Cables enter a laboratory glove box with their 40 mm plugs already fitted, and this body lines the 65 mm hole in the 5 mm acrylic back pane through which they pass; we need 300 a year, three to a box. Measured inward from its seat outside the pane, a sponge gasket of 88 mm outside diameter takes 2 mm, the pane 5 mm and an M64 x 2 nut 16 mm, while at the inner end a cap with the same thread presses a soft 60 mm disc against the body, its skirt reaching 9.7 mm back from that end. The gasket pushes back with about 140 N, the cabinet frame begins 58 mm from the axis, and the body must stay tight at 1 mbar and withstand chemical vapours and wiping from -20 to +70 °C.

The body has to pass a plug, clamp a gasket and carry both a nut and a cap. A 42 mm bore gives the 40 mm plug 2 mm of play.

Length follows from the stack: 2 + 5 + 16 + 9.7 = 32.7 mm. I make the neck 34 mm, so the cap stops 1.3 mm short of the nut. At 32 mm the two would meet before the disc was fully squeezed.

The 90 mm flange covers the whole gasket and is 6 mm thick. Behind it, a relief 4 mm wide and 1.5 mm deep lets the threading tool run out. It lies within the gasket and pane, so the nut loses no thread. The neck's end face, 9.5 mm wide inside its chamfer, is the seat for the soft disc.

Polypropylene resists most laboratory chemicals. I turn it from round stock, because 300 a year do not justify a mould for such a large thread.

The part in OpenSCAD (millimetres):

```openscad
// Lead-in.

$fn = 180;

RELIEF_W = 4;
RELIEF_DEEP = 1.5;
FITTING_D = 90;
FITTING_FLANGE = 6;
FITTING_THREAD = 64;  // M64 x 2
LEAD_IN_NECK = 34;
LEAD_IN_BORE = 42;  // passes a plug of 40, such as a straight CEE 7/7
eps = 0.01;

module threaded_neck(thread, length) {
    r = thread / 2;
    rotate_extrude()
        polygon([
            [0, 0],
            [r - RELIEF_DEEP, 0],
            [r - RELIEF_DEEP, RELIEF_W],
            [r, RELIEF_W],
            [r, length - RELIEF_DEEP],
            [r - RELIEF_DEEP, length],
            [0, length]
        ]);
}

module bulkhead(neck) {
    r = FITTING_D / 2;
    rotate_extrude()
        polygon([
            [0, -FITTING_FLANGE],
            [r - RELIEF_DEEP, -FITTING_FLANGE],
            [r, -FITTING_FLANGE + RELIEF_DEEP],
            [r, 0],
            [0, 0]
        ]);
    threaded_neck(FITTING_THREAD, neck);
}

difference() {
    bulkhead(LEAD_IN_NECK);
    translate([0, 0, -FITTING_FLANGE - eps])
        cylinder(d = LEAD_IN_BORE, h = FITTING_FLANGE + LEAD_IN_NECK + 2 * eps);
}
```
